The boarded skin of a model van's near side, 1:80, lies between a plain lining and an outer framing, and 150 are needed a year. Seen from outside with the guard's end on the left, measure from mid-length and from the skin's lower edge. The end framings close the side at 29.7 mm each way, and the roof's underside passes 26.1 mm up. The framing leaves boards in view from 20.8 mm left to 28.7 mm right and from 4.0 to 24.9 mm up. Lining and framing both have a window of 5.1 x 8.9 mm centred 25.2 mm left and 17.8 mm up, in which a sash should show. Handrail wires of 0.4 mm enter at 21.4 and 29.0 mm left, 9.8 and 16.0 mm up. A step 0.5 mm thick passes through the skin at the lower edge, its underside flush with it, from 21.3 to 27.8 mm left.

Since the skin is backed and covered by other layers, it can be thin: 0.5 mm card, engraved and then cut by laser in one setting. It measures 59.4 x 25.8 mm, which fills the length between the end framings and stays 0.3 mm under the roof.

Ten grooves at 1.93 mm pitch make boards 154 mm wide at full size. They are 0.3 mm wide and 0.125 mm deep, leaving three quarters of the card. They run straight through from 20.8 mm left to 28.7 mm right, the outermost boards in view, and the card beyond stays plain.

The sash is cut in the same piece: two panes of 3.9 x 3.6 mm with a 0.55 mm bar between them, slightly wider than the card is thick. Around them about 0.6 mm of card shows inside the larger windows of the neighbouring layers. The four wire holes are 0.6 mm for glue and easy entry, and a notch 0.5 mm high lets the step through.

CAD program (FreeCAD, mm):

```python
"""Near planks, drawn flat with the outer face up. X runs from mid-length, negative toward the guard's end.
Y is the height over the table on which the van stands, so the skin's lower edge lies at Y = 10.8."""

import FreeCAD as App
import Part
from FreeCAD import Vector

THIN = 0.3
SKIN = 0.5
GROOVE_W = 0.3  # the laser's engraved line comes out twice as wide as its 0.15 kerf
WIRE_HOLE = 0.6
LENGTH = 60
BOTTOM = 10.8
EAVE = 36.6
END_X = LENGTH / 2 - THIN
PLANK_PITCH = 1.93
SIDE_PLANK_Z = 16.5
SILL_X = 29.2
SILL_LEG = 1.4
GUARD_POST = -20.8
CORNER_POST = 28.7
GUARD_X = -25.2
WINDOW_Z = 28.6
PANE_W, PANE_H, SASH_BAR = 3.9, 3.6, 0.55
HANDRAIL_X, HANDRAIL_Z, HANDRAIL_SPAN = [GUARD_X + s * 3.8 for s in (-1, 1)], 23.7, 6.2
STEP_X = (SILL_LEG - SILL_X, -21.3)


def side_blank(thickness):
    """The outline that planks and framing share, notched for the step and pierced for the handrails."""
    outline = Part.makePolygon([
        Vector(-END_X, BOTTOM, 0),
        Vector(STEP_X[0], BOTTOM, 0),
        Vector(STEP_X[0], BOTTOM + SKIN, 0),
        Vector(STEP_X[1], BOTTOM + SKIN, 0),
        Vector(STEP_X[1], BOTTOM, 0),
        Vector(END_X, BOTTOM, 0),
        Vector(END_X, EAVE, 0),
        Vector(-END_X, EAVE, 0),
        Vector(-END_X, BOTTOM, 0),
    ])
    holes = [
        Part.makeCylinder(WIRE_HOLE / 2, thickness, Vector(x, HANDRAIL_Z + s * HANDRAIL_SPAN / 2, 0))
        for x in HANDRAIL_X
        for s in (-1, 1)
    ]
    return Part.Face(outline).extrude(Vector(0, 0, thickness)).cut(holes)


def planks(x0, x1, lowest, count, thickness, pitch=PLANK_PITCH):
    """The grooves between planks, sunk into the upper face."""
    depth = min(thickness / 4, 0.3)
    return [
        Part.makeBox(x1 - x0, GROOVE_W, depth, Vector(x0, lowest + i * pitch - GROOVE_W / 2, thickness - depth))
        for i in range(count)
    ]


panes = [
    Part.makeBox(
        PANE_W,
        PANE_H,
        SKIN,
        Vector(GUARD_X - PANE_W / 2, WINDOW_Z + s * (PANE_H + SASH_BAR) / 2 - PANE_H / 2, 0),
    )
    for s in (-1, 1)
]
side = side_blank(SKIN).cut(panes).cut(planks(GUARD_POST, CORNER_POST, SIDE_PLANK_Z, 10, SKIN))

result = side
Part.show(result)
```
